Behind a robot's base we need a housing where the controller's leads, air and backup cells come in; 400 a year.

Datum: the base's flat rear face, y from its middle, z from the foot. It has M4 threads at y = ±77, z = 22 and 142, and cable windows 20 × 62 mm at y = ±53, z = 70. A 70 × 44 mm circuit board stands on it at z = 112. A 1 mm gasket goes between.

The housing carries two size 10B sockets (cut-out 35 × 66 mm, M4 holes 32 × 83 mm apart), an air manifold with M3 screws 44 mm apart, a holder and a cover for three AA cells (M3 screws 66 and 92 mm apart), two labels, and beside them two short M3 screws, 14 mm apart, that close their own threads. The cells must be changeable without opening the 200 V space. The turning shoulder sweeps everything above z = 190. Someone may step on a lead: 300 N down, 100 mm behind the sockets' face. IP40.

Walls, flange, bosses and openings in one piece suit a cored sand casting; 400 a year pays for the pattern but not for a die. A356 casts well, and the sockets earth it.

The flange, 178 × 156 × 9 mm, takes the four screws. The body runs 87 mm back, with walls of about 5.5 mm and 1.5° draft toward the rear. A foot on a lead gives 300 × 0.187 = 56 N m at the flange, or 470 N shared by the two upper screws.

The sockets sit side by side, 54 mm apart. Their openings are cast about 1 mm over size, so only the sealing face is milled. The wall there is 6.5 mm, nine turns of M4.

The manifold has a milled seat on the right wall, with a 16 mm port. Milling leaves 2.8 mm of that wall at the seat's front end and 4.2 mm at the rear; bosses give the screws 8 mm. The cells' holder goes on the outside of the left wall, with an 8 mm hole for its leads. Above z = 114 the back slopes at 37° and shows the labels to someone standing. The top ends at about 160 mm.

The part in CadQuery (millimetres):

```python
"""Connector box.

x points forward from the robot's turning axis, so the base's rear face is x = -128; y points left, and z up from the foot.
"""

import math
import cadquery as cq

DRAFT, STOCK, PRINT = 1.5, 2, 20  # degrees; machining stock; length of a core print
GASKET = 1
BLEND = 3
CLEAR = 4.5

BASE_REAR = -128
REAR_HALF = 90
BOX_HOLES = [(y, z) for y in (-77, 77) for z in (22, 142)]
BOX_FACE, BOX_FLANGE, BOX_HALF, BOX_WALL, BOX_REAR = BASE_REAR - GASKET, 9, 66, 4.5, -216
BOX_LOW, BOX_HIGH, BOX_KNEE, BOX_SLOPE = 6, 158, 114, 37  # the top falls at BOX_SLOPE to the rear face
SOCKET_Y, SOCKET_Z, SOCKET_HOLES_AT, SOCKET_CUTOUT = 27, 62, (32, 83), (35, 66)  # heavy-duty housing, size 10B
SOCKET_HOLES = [
    (y + sy * SOCKET_HOLES_AT[0] / 2, SOCKET_Z + sz * SOCKET_HOLES_AT[1] / 2)
    for y in (-SOCKET_Y, SOCKET_Y) for sy in (-1, 1) for sz in (-1, 1)
]
BLOCK_AT, BLOCK_SEAT, BLOCK_PITCH = (-186, -BOX_HALF + 0.5, 58), (62, 58), 44
BLOCK_HOLES = [(0, s * BLOCK_PITCH / 2) for s in (-1, 1)]
BLOCK_DEPTH = 10
BOX_TOP = cq.Plane(
    origin=(BOX_REAR, 0, BOX_KNEE),
    xDir=(0, -1, 0),
    normal=(-math.sin(math.radians(BOX_SLOPE)), 0, math.cos(math.radians(BOX_SLOPE))),
)
SLOPE_HOLES = [(48, along) for along in (44, 58)]
HOLDER_PITCH = 66
CELL_COVER_PITCH = 92
CELLS_BACK = 47
BOX_LEFT = cq.Plane(
    origin=(BOX_FACE - 2 - CELLS_BACK, BOX_HALF + 3 - CELLS_BACK * math.tan(math.radians(DRAFT)), 76),
    xDir=(0, 0, 1),
    normal=(-math.sin(math.radians(DRAFT)), math.cos(math.radians(DRAFT)), 0),
)
LEFT_HOLES = [(s * pitch / 2, 0) for pitch in (HOLDER_PITCH, CELL_COVER_PITCH) for s in (-1, 1)]
CELL_PORT_AT = (33, 17)


def oblong(x, y, z, wide, high, r):
    """A rounded rectangle square to x."""
    u, v, k = wide / 2, high / 2, r * (1 - math.sqrt(0.5))
    return (
        cq.Workplane("YZ", origin=(x, y, z))
        .moveTo(u, v - r)
        .threePointArc((u - k, v - k), (u - r, v))
        .lineTo(r - u, v)
        .threePointArc((k - u, v - k), (-u, v - r))
        .lineTo(-u, r - v)
        .threePointArc((k - u, k - v), (r - u, -v))
        .lineTo(u - r, -v)
        .threePointArc((u - k, k - v), (u, r - v))
        .close()
        .val()
    )


def prism(y, z, wide, high, r, front, rear, inset=0.0, draft=DRAFT):
    """The rounded rectangle from x = front to x = rear, drawing in by the draft."""
    shrink = inset + abs(rear - front) * math.tan(math.radians(draft))
    ends = [
        oblong(x, y, z, wide - 2 * d, high - 2 * d, r - d)
        for x, d in ((front, inset), (rear, shrink))
    ]
    return cq.Workplane(obj=cq.Solid.makeLoft(ends, True))


def block(low, high):
    size = [b - a for a, b in zip(low, high)]
    return cq.Workplane("XY").box(*size, centered=False).translate(low)


def holes(plane, points, d, depth):
    """Round cutters; depth is measured along the plane's normal."""
    return cq.Workplane(plane).pushPoints(points).circle(d / 2).extrude(depth)


def box_shape(wall):
    """The connector box without its flange, or the room inside it; it is drawn toward the rear."""
    front = BOX_FACE + (STOCK + 1 if wall else -2)
    rear = BOX_REAR + (wall + 1 if wall else -STOCK)
    shape = prism(0, (BOX_LOW + BOX_HIGH) / 2, 2 * BOX_HALF + 6, BOX_HIGH - BOX_LOW - 4, 12, front, rear, inset=wall)
    above = cq.Workplane(BOX_TOP).workplane(offset=-wall).rect(400, 400).extrude(200)
    return shape.cut(above)


front_plane = cq.Plane.named("YZ", origin=(BOX_FACE, 0, 0))
rear_plane = cq.Plane.named("YZ", origin=(BOX_REAR, 0, 0))
block_plane = cq.Plane.named("XZ", origin=BLOCK_AT)

# the casting's outside, blended where the box meets its flange
middle = (BOX_LOW + BOX_HIGH) / 2
flange_rear = BOX_FACE - BOX_FLANGE
flange = prism(0, middle, 2 * REAR_HALF - 2, BOX_HIGH - BOX_LOW + 4, 8, BOX_FACE + STOCK, flange_rear)
outside = (
    box_shape(0)
    .union(flange)
    .edges(cq.selectors.BoxSelector(
        (flange_rear - 0.5, -BOX_HALF - 4, BOX_LOW + 1),
        (flange_rear + 0.5, BOX_HALF + 4, BOX_HIGH - 1),
        boundingbox=True,
    ))
    .fillet(BLEND)
)

# the core, with room for the bosses and with a print through each socket's cutout
core = (
    box_shape(BOX_WALL + 1)
    .faces("<X").edges().fillet(BLEND)
    .cut(holes(block_plane, BLOCK_HOLES, 10, -(BLOCK_DEPTH - 2)))
)
for y in (-SOCKET_Y, SOCKET_Y):
    core = core.union(
        prism(y, SOCKET_Z, SOCKET_CUTOUT[0] + 2, SOCKET_CUTOUT[1] + 2, 5, BOX_REAR + 9, BOX_REAR - PRINT, draft=3)
    )

result = (
    outside.cut(core)
    # front face
    .cut(block((BOX_FACE, -110, -10), (BOX_FACE + 10, 110, 175)))
    .cut(holes(front_plane, BOX_HOLES, CLEAR, -(BOX_FLANGE + 2)))
    # rear face and sockets
    .cut(block((BOX_REAR - 10, -90, -10), (BOX_REAR, 90, 140)))
    .cut(holes(rear_plane, SOCKET_HOLES, 4, 9))
    # seat on the right side
    .cut(block((BOX_REAR - 15, -90, -10), (BLOCK_AT[0] + BLOCK_SEAT[0] / 2, BLOCK_AT[1], 175)))
    .cut(holes(block_plane, BLOCK_HOLES, 3, -BLOCK_DEPTH))
    .cut(holes(block_plane, [(0, 0)], 16, -10))
    # slope and left side
    .cut(holes(BOX_TOP, SLOPE_HOLES, 3, -8))
    .cut(holes(BOX_LEFT, LEFT_HOLES, 3, -8))
    .cut(holes(BOX_LEFT, [CELL_PORT_AT], 8, -8))
)
```
